This is the inboard side of a track module on an outdoor robot, and it also closes a gearbox; 400 are needed a year. Positions are (rearward, up) in mm from the front axle. It holds 9.525 mm axle bolts at (0, 0), (230, −3.2) and (460, 0), clamped with 10 kN, and a like pin at (50.8, 66.7). Flanged bearings of 28.575 and 22.225 mm sit at (419, 103.6) and (419, 143.65); the larger takes up to 4.5 kN from chain and gear together. Four 10-32 gearbox screws stand at (419 ± 38.1, 81.6) and (419 ± 33, 172.6), with heads that cannot be reached later; the lower two also locate the gearbox. A 25.4 mm square rail passes through at (105, 59). Quarter-inch screws hold rails at (354.5 ± 7.95, 59) and (497.5 ± 7.95, 59), bars at (419 ± 50.8, 172), and struts at (177.8, 66.7), (254, 66.7), (179.2, −9.5) and (280.8, −9.5). Ground lies 48.6 below the datum.

One flat plate carries everything, so no joint between parts shifts the positions. I use 4.76 mm 6061-T6, laser-cut. At the larger bearing the chamfers leave 4.16 mm of seat, and 4.5 kN over 28.6 × 4.16 mm is 38 MPa, far below yield.

A laser edge is too rough for a press fit, so the two bearing seats are bored, 0.02 mm under the bearings. The gearbox holes are drilled in the same setting, because the lower two screws line up the gearbox's own bearings with these seats.

The plate is 104 mm high along the axles and rises to a tower at 181 mm only where the gearbox and top bars need it. The lower edge at −22.2 stays 26 mm above the ground. The inner corner at the tower's foot has a 10 mm radius.

The rail's window is 26 mm square, which leaves 0.3 mm a side to push it through. Axle holes are 9.8 mm and quarter-inch holes 6.6 mm. The gearbox holes are drilled 4.1 mm and tapped 10-32, so the screws stay fast when their nuts come off. The model draws them at the thread's full 4.83 mm, so they must be left out of the laser's file. It draws the bearing seats at their finished size too, so in that file they are made 1 mm smaller across, which leaves metal to bore. Further No. 10 holes and one of 7 mm are cut by the laser with the rest.

The model, in FreeCAD:

```python
"""Inner plate."""

import math
import FreeCAD as App
import Part
from FreeCAD import Vector

PLATE_T = 4.76
WHEELBASE = 460
DROP = 3.2  # the middle pulley lies lower, so that the base turns easily
HINGE, MIDDLE, REAR = (0, 0), (WHEELBASE / 2, -DROP), (WHEELBASE, 0)
PLATE_BOTTOM = -22.2
PLATE_TOP = 82
TOWER_TOP = 181
PLATE_END = 515
NOSE_TOP, NOSE_SLOPE, NOSE_R = 47, 48.5, 20
STEP_FOOT = 339
TOWER_FRONT = 361
TOWER_REAR = 477
TOWER_KNEE = 68
STEP_R, HEEL_R, CORNER_R = 10, 10, 3
GRID, UPPER_ROW, LOWER_ROW = 25.4, 66.7, -9.5
BODY_PIN = (2 * GRID, UPPER_ROW)
STANDOFFS = [(7 * GRID, UPPER_ROW), (10 * GRID, UPPER_ROW), (MIDDLE[0] - 2 * GRID, LOWER_ROW), (MIDDLE[0] + 2 * GRID, LOWER_ROW)]
SPARE_HOLES = [(k * GRID, UPPER_ROW) for k in (3, 8, 9)] + [(33, 38.1), (78, LOWER_ROW), (354, 97)]
INNER_SPARE_HOLES = [(2 * GRID, LOWER_ROW), (499, 93)]
NOSE_HOLE, NOSE_HOLE_D = (16, 0), 7
HOLE_NO10, HOLE_QUARTER, HOLE_AXLE = 5.1, 6.6, 9.8  # clearance for No. 10, 1/4 inch and 3/8 inch
RAIL = 25.4
RAIL_R = 1.5
RAIL_PORTS = 15.9
RAIL_HEIGHT = 59
FRONT_RAIL, CROSS_RAILS = (105, RAIL_HEIGHT), [(354.5, RAIL_HEIGHT), (497.5, RAIL_HEIGHT)]
WINDOW_PLAY = 0.6
R6 = (9.525, 22.225, 7.14)
FR6 = (*R6, 24.6)
FR8_HEX = (12.75, 28.575, 7.94, 31.1)
METAL_PRESS = 0.02
LEAD_IN = 0.3
AXLE_D = 9.525
CHAIN_PITCH, CHAIN_LINKS = 9.525, 42
DRIVE_TEETH = 15
DRIVEN_TEETH = 22
GEARBOX_X = 419
MODULE = 1.25  # second stage: the nearest hob to 20 diametral pitch
PINION_TEETH, WHEEL_TEETH = 14, 50
CENTRES = MODULE * (PINION_TEETH + WHEEL_TEETH) / 2 + 0.05
CASE_SCREWS = [(up, way * across) for up, across in ((-22, 38.1), (69, 33)) for way in (-1, 1)]
TOP_BAR_SPAN, TOP_BAR_HEIGHT = 101.6, 172
NO10_D = 4.83


def sprocket_r(teeth):
    return CHAIN_PITCH / 2 / math.sin(math.pi / teeth)


def chain_centres():
    """The distance between the sprockets at which the chain closes, and the angle between its runs and that line."""
    step, lean = sprocket_r(DRIVEN_TEETH) - sprocket_r(DRIVE_TEETH), 0
    for _ in range(8):
        engaged = DRIVE_TEETH * (0.5 - lean / math.pi) + DRIVEN_TEETH * (0.5 + lean / math.pi)
        centres = (CHAIN_LINKS - engaged) * CHAIN_PITCH / 2 / math.cos(lean)
        lean = math.asin(step / centres)
    return centres, math.degrees(lean)


CHAIN_CENTRES, CHAIN_LEAN = chain_centres()
OUTPUT = (GEARBOX_X, math.sqrt(CHAIN_CENTRES**2 - (WHEELBASE - GEARBOX_X) ** 2))
CLUSTER = (GEARBOX_X, OUTPUT[1] + CENTRES)
CASE_HOLES = [(GEARBOX_X + across, OUTPUT[1] + up) for up, across in CASE_SCREWS]
TOP_BARS = [(GEARBOX_X + way * TOP_BAR_SPAN / 2, TOP_BAR_HEIGHT) for way in (-1, 1)]


def ports(rail):
    return [(rail[0] + way * RAIL_PORTS / 2, rail[1]) for way in (-1, 1)]


def rounded_polygon(corners):
    """A face through the corners, each given as a point and its radius."""
    points = [Vector(x, y, 0) for (x, y), _ in corners]
    arcs = []
    for i, (_, r) in enumerate(corners):
        p = points[i]
        back = (points[i - 1] - p).normalize()
        ahead = (points[(i + 1) % len(points)] - p).normalize()
        half = back.getAngle(ahead) / 2
        reach = r / math.tan(half)
        middle = p + (back + ahead).normalize() * (r / math.sin(half) - r)
        arcs.append((p + back * reach, middle, p + ahead * reach))
    edges = []
    for i, arc in enumerate(arcs):
        edges.append(Part.LineSegment(arcs[i - 1][2], arc[0]).toShape())
        edges.append(Part.Arc(*arc).toShape())
    return Part.Face(Part.Wire(edges))


def side_plate_outline(top, front, rear, knees):
    nose = (NOSE_TOP - (PLATE_TOP - PLATE_BOTTOM) / math.tan(math.radians(NOSE_SLOPE)), PLATE_BOTTOM)
    heel, step = (PLATE_END, PLATE_BOTTOM), (STEP_FOOT, PLATE_TOP)
    corners = [(rear, top), (front, top), (NOSE_TOP, PLATE_TOP)]
    return rounded_polygon([
        (nose, NOSE_R),
        (heel, HEEL_R),
        *[(knee, STEP_R) for knee in knees],
        (corners[0], CORNER_R),
        (corners[1], CORNER_R),
        (step, STEP_R),
        (corners[2], CORNER_R),
    ])


def side_plate_holes():
    return {HOLE_AXLE: [HINGE, MIDDLE, REAR, BODY_PIN], HOLE_QUARTER: list(STANDOFFS), HOLE_NO10: list(SPARE_HOLES), FR8_HEX[1] - METAL_PRESS: [OUTPUT]}


def inner_plate_holes():
    holes = side_plate_holes()
    holes[HOLE_QUARTER] += TOP_BARS + ports(CROSS_RAILS[0]) + ports(CROSS_RAILS[1])
    holes[HOLE_NO10] += INNER_SPARE_HOLES
    return holes | {FR6[1] - METAL_PRESS: [CLUSTER], NOSE_HOLE_D: [NOSE_HOLE], NO10_D: CASE_HOLES}


def seat_edges(plate):
    """The mouths of the bearing seats, and of the holes for the axles and the pin."""
    return [e for e in plate.Edges if isinstance(e.Curve, Part.Circle) and len(e.Vertexes) == 1 and e.Curve.Radius > AXLE_D / 2]


outline = side_plate_outline(TOWER_TOP, TOWER_FRONT, TOWER_REAR, [(PLATE_END, TOWER_KNEE)])
plate = outline.extrude(Vector(0, 0, PLATE_T))

half = (RAIL + WINDOW_PLAY) / 2
window = rounded_polygon([((FRONT_RAIL[0] + i * half, FRONT_RAIL[1] + j * half), RAIL_R) for i, j in ((-1, -1), (1, -1), (1, 1), (-1, 1))])
cutters = [window.extrude(Vector(0, 0, PLATE_T + 2)).translated(Vector(0, 0, -1))]
for d, places in inner_plate_holes().items():
    for x, y in places:
        cutters.append(Part.makeCylinder(d / 2, PLATE_T + 2, Vector(x, y, -1)))
plate = plate.cut(cutters)
plate = plate.makeChamfer(LEAD_IN, seat_edges(plate))

result = plate
Part.show(result)
```
